Datum: the button's axis and the toaster's front face; depths count inward.
- The user presses it to end toasting. It must return by itself, not fall out, and need less than 4 N.
- It moves in a light ring: bore 14.4 mm down to depth 2.6, then 17.6 mm to depth 5.4. The ring stands 0.4 mm proud.
- Behind the ring is a fixed plate, front at depth 5.4, with a 5 mm hole on the axis.
- Through that hole it works a key switch: plunger top at depth 6.4, 3.5 mm wide, 0.25 mm travel, 1.6 N. At rest it must not touch the plunger.
- A return spring stands on the plate: 6.8 mm outside, 0.4 mm wire, 8 mm free, about 0.28 N/mm.
- The electronics behind are live, so it must insulate.
- 100,000 a year, in a greasy, steamy kitchen.

It has to insulate and slide, and it is small and round, so I mould it in black PP, gated on the flange where the ring hides it.

The cap is 14 mm across, 0.2 mm clear of the bore all round, and its crown stands 2.5 mm proud so that a finger finds it. A 16.2 mm flange behind the ring's step keeps it in. The flange is 1 mm thick and has 1.8 mm of room behind it, more than the travel.

A 3 mm stem on the axis passes the plate's hole with 1 mm to spare and ends at depth 5.9, 0.5 mm before the plunger. Full travel is then 0.75 mm.

The spring sits round the stem in a 7.1 mm pocket whose roof is 0.4 mm above the front face. That leaves it 5.8 mm long, preloaded by 2.2 x 0.28 = 0.6 N. At the bottom the finger feels about 0.8 + 1.6 = 2.4 N.

The part in FreeCAD (millimetres):

```python
"""Stop button. The origin is on its axis at the toaster's front face; z points out toward the user, so depths are negative."""

import math

import FreeCAD as App
import Part
from FreeCAD import Vector

LARGE = (31, 23, 14, 10)
RING_BACK = 5.4
BUTTON_SEAT = 2.6
BUTTON_ROOF = 0.4
KEY_PLAY = 0.5
TACT_H = 7
BUTTON_SPRING = dict(wire=0.4, outer=6.8, active_coils=3, free_length=8, fitted_length=RING_BACK + BUTTON_ROOF)
KEYS_DEPTH = 13.4
size = LARGE

edge, nest, stem = size[2] / 2, BUTTON_SPRING["outer"] / 2 + 0.15, TACT_H + KEY_PLAY - KEYS_DEPTH

# domed top, level at the axis
dome = ((edge - 0.1) ** 2 + 0.7 ** 2) / (2 * 0.7)
half = math.asin((edge - 0.1) / dome) / 2

points = [Vector(x, 0, z) for x, z in [
    (edge - 0.1, 1.8), (edge, -BUTTON_SEAT), (edge + 1.1, -BUTTON_SEAT), (edge + 1.1, -BUTTON_SEAT - 1), (edge - 1.5, -BUTTON_SEAT - 1),
    (edge - 1.6, -0.4), (nest + 0.05, -0.4), (nest, BUTTON_ROOF), (1.6, BUTTON_ROOF), (1.5, stem), (0, stem), (0, 2.5),
]]
top = Part.Arc(points[-1], Vector(dome * math.sin(half), 0, 2.5 - dome * (1 - math.cos(half))), points[0])
profile = Part.Wire(Part.makePolygon(points).Edges + [top.toShape()])
button = Part.Face(profile).revolve(Vector(0, 0, 0), Vector(0, 0, 1), 360)

# rim of the dome
rim = [e for e in button.Edges if (e.CenterOfMass - Vector(0, 0, 1.8)).Length < 0.1]
button = button.makeFillet(0.8, rim)

result = button
Part.show(result)
```
